Behind a robot's camera, an accessory plate stands above a side frame on two struts. This is the rear strut.

- Frame and accessory plate are both 8 mm thick, lie in one plane and have an M5 thread each. Seen from the side, the upper thread is 53 mm above the lower one and 28 mm nearer the camera.
- The strut lies flat on the outside of both plates, held by M5 × 16 screws. Along its middle line, the frame lies behind the first 26 mm from the lower thread, and the accessory plate lies behind it from 45 mm on. The frame's edge crosses it aslant.
- Accessories shaken at 3 g push or pull along it with about 100 N.
- Crews also want to hang small items on the strut itself, with M6 screws.
- It sits where hands reach, and counts toward the robot's payload.
- 100 a year.

Both threads lie in one plane, so a straight flat bar does the job. I cut it by laser from the same 8 mm sheet thickness as its neighbours, in 6061 aluminium, tumble it to take off the sharp edges, and anodise it. The M5 × 16 screws then leave 8 mm for the thread behind it, the full thickness of each plate.

The end holes are 5.5 mm and 59.9 mm apart. Three M6 threads at even steps of 15 mm between them hold the crews' small items. Plain 6.6 mm holes would hold none, as a screw could not pass through to a nut: the frame would shut the lowest hole and jut over 1 mm into the way of a screw in the middle one, and the accessory plate would cover half of the highest. So the laser leaves these three out, and they are drilled 5 mm and tapped right through. Their screws may reach at most 8 mm into the bar; a longer one would strike the plate behind. The bar is 15 mm wide, which leaves 4.5 mm beside each thread. The 100 N act 8 mm beside the bar's middle plane, which makes about 10 MPa in the remaining 9 × 8 mm. The bar bears that easily, and the holes save a little weight. The ends are full half circles round the screws, with no corner for a hand or cable to catch on.

The model, in FreeCAD:

```python
"""Stay, the rear strut. X points toward the camera, Y up, and Z = 0 lies on the two plates. The lower thread is at X -173, Y 210, not at the origin."""

import FreeCAD as App
import Part
from FreeCAD import Vector

CLEAR = {3: 3.4, 4: 4.5, 5: 5.5, 6: 6.6, 8: 9, 10: 11, 16: 17.5}
RIG_T = 8
STAY_ENDS = [(-173, 210), (-145, 263)]


def slot(a, b, width):
    a, b = Vector(*a, 0), Vector(*b, 0)
    along = (b - a).normalize() * (width / 2)
    side = Vector(-along.y, along.x, 0)
    edges = [
        Part.Arc(a + side, a - along, a - side).toShape(),
        Part.LineSegment(a - side, b - side).toShape(),
        Part.Arc(b - side, b + along, b + side).toShape(),
        Part.LineSegment(b + side, a + side).toShape(),
    ]
    return Part.Face(Part.Wire(edges))


def drilled(shape, spots, d, depth):
    return shape.cut([Part.makeCylinder(d / 2, depth, Vector(x, y, 0)) for x, y in spots])


ends = STAY_ENDS
width = 15

(x0, y0), (x1, y1) = ends
strap = slot(*ends, width).extrude(Vector(0, 0, RIG_T))
strap = drilled(strap, ends, CLEAR[5], RIG_T)
# M6 threads, drawn at their outside diameter: drilled 5 mm and tapped through, not cut by laser
strap = drilled(strap, [(x0 + (x1 - x0) * k / 4, y0 + (y1 - y0) * k / 4) for k in (1, 2, 3)], 6, RIG_T)

result = strap
Part.show(result)
```
